Design the outer face of a belt guard on the side of a mower head. Measure along the line from the rotor's axis to the motor's. Both pulleys are equal; the belt's back runs 67 mm from their axes. The motor's axis stands at 407 mm and moves 12 mm either way to tension the belt. On the rotor's axis there is also a bearing flange whose corners reach 77 mm. Two posts with M8 threads carry the cover: at 130 mm, 28 to the front of the line, and at 280 mm, 28 to its rear. A 2 mm wall will be welded along your edge, facing inward. Posts and trunks brush past. The belt is checked often. 80 a year.

The wall's inside decides the outline. The belt's back reaches 67 + 12 = 79 mm when fully tensioned, and the bearing flange 77, so I set the wall at 85 mm: 6 mm clear of the belt. Its 2 mm of sheet bring the face to an 87 mm radius, flush with the wall's outside.

The face is therefore a plain long oval, two half circles 407 mm apart, 581 x 174 mm, with no corner to catch a trunk. It is laser-cut from 2 mm S235; the welded wall stiffens its edge, so it needs no folds.

Two 9 mm holes meet the posts. Two M8 screws free the whole guard for a look at the belt.

The model, in CadQuery:

```python
"""Belt cover."""

import math
import cadquery as cq

CLEAR = {3: 3.2, 6: 6.6, 8: 9, 10: 11, 12: 13.5, 16: 17.5}
DRIVE_AT = (280, 295)
BELT_COVER_RADIUS = 85
BELT_COVER_T = 2
POSTS = [(130, 28), (280, -28)]
DRIVE_SPAN = math.hypot(*DRIVE_AT)

width = 2 * (BELT_COVER_RADIUS + BELT_COVER_T)

cover = (
    cq.Workplane("XY")
    .pushPoints([(DRIVE_SPAN / 2, 0)])
    .slot2D(DRIVE_SPAN + width, width)
    .pushPoints(POSTS)
    .circle(CLEAR[8] / 2)
    .extrude(BELT_COVER_T)
)

result = cover
```
